A hydraulic closer under the roof of a gas cabinet shuts the front door through a 300 mm arm, whose pin slides along a guide on the inside of the door; that guide must also stop the door at 110°. Along the door from its hinge axis, the pin stands at 476.4 mm when the door is shut and at 125.8 mm at 110°, always 15 mm behind the inner face of the door's 3 mm mild steel skin, and the door frame is 30 mm deep behind that face. The pin is 10 mm in diameter and hangs 10 mm below the arm, with a 16 mm head at its lower end; it pushes across the guide with up to 43 N, from 9 N m at the closer, and 200 guides are needed a year, for indoor use.

The pin travels 350.6 mm along the door, and one end of that travel is the door's stop. A flat bar with a long slot guides and stops it in one piece, laser cut from 5 mm mild steel and welded to the skin by its edge.

The slot is 10.3 mm wide, which gives the pin 0.3 mm of play and keeps its 16 mm head underneath. It is 364.6 mm long. The end toward the hinge meets the pin exactly at 110°, and the other leaves 4 mm spare, so the track never holds the door off its latch.

At 30 mm wide the bar fills the frame's depth and puts the slot in its middle, on the pin's line. The strip on the free side is 9.85 mm wide and hangs only from the bar's ends. With 43 N at mid-length it bends with 43 x 365 / 4 = 3.9 N m, or 48 MPa.

Of the pin's 10 mm, the track takes 5. The rest lets the door sit a little high or low. Beyond each end of the slot, 20 mm of solid bar ties the two strips together.

The part in FreeCAD (millimetres):

```python
"""Closer track, as it lies in the shut door.

x runs away from the hinge, from the pin's place at 110 degrees (the hinge axis is at x = -125.8);
y runs back from the slot's middle (the skin's inner face is at y = -15), and z up from the underside.
"""

import math
import FreeCAD as App
import Part
from FreeCAD import Vector

WALL = 3
WIDTH = 680
FRONT_Y = 40  # front of the cabinet's body, behind the door's outer face
DOOR_TUBE = 30
DOOR_SWING = 110
DOOR_HINGE = dict(knuckle=7, t=1.5, leaf=20, length=1860, knuckles=30, screw=5, row=13, screws=8)
DOOR_AXIS = (-WIDTH / 2 + DOOR_HINGE["knuckle"] / 2, FRONT_Y - DOOR_HINGE["knuckle"] / 2)
CLOSER_AT = (-150, 95)
ARM_L = 300
ARM_PIN = 10
TRACK_T = 5
TRACK_END = 20
TRACK_Y = WALL + DOOR_TUBE / 2


def track_place(angle):
    """The pin's place along the door when it is open by this angle, from the cabinet's middle; the hinge axis is at -336.5."""
    c, s = math.cos(math.radians(angle)), math.sin(math.radians(angle))
    x, y = CLOSER_AT[0] - DOOR_AXIS[0], CLOSER_AT[1] - DOOR_AXIS[1]
    return DOOR_AXIS[0] + x * c - y * s + math.sqrt(ARM_L**2 - (x * s + y * c + DOOR_AXIS[1] - TRACK_Y) ** 2)


TRACK_SHUT, TRACK_OPEN = track_place(0), track_place(DOOR_SWING)
SLIDE_PLAY = 0.3


def slot(length, width, z0, z1, at):
    r = width / 2
    x0, x1 = at[0] - length / 2 + r, at[0] + length / 2 - r
    y0, y1 = at[1] - r, at[1] + r
    outline = Part.Wire([
        Part.LineSegment(Vector(x0, y0, z0), Vector(x1, y0, z0)).toShape(),
        Part.Arc(Vector(x1, y0, z0), Vector(x1 + r, at[1], z0), Vector(x1, y1, z0)).toShape(),
        Part.LineSegment(Vector(x1, y1, z0), Vector(x0, y1, z0)).toShape(),
        Part.Arc(Vector(x0, y1, z0), Vector(x0 - r, at[1], z0), Vector(x0, y0, z0)).toShape(),
    ])
    return Part.Face(outline).extrude(Vector(0, 0, z1 - z0))


run = TRACK_SHUT - TRACK_OPEN + ARM_PIN + 4  # its left end stops the door
track = Part.makeBox(run + 2 * TRACK_END, DOOR_TUBE, TRACK_T, Vector(-ARM_PIN / 2 - TRACK_END, -DOOR_TUBE / 2, 0))
track = track.cut(slot(run, ARM_PIN + SLIDE_PLAY, 0, TRACK_T, ((run - ARM_PIN) / 2, 0)))

result = track
Part.show(result)
```
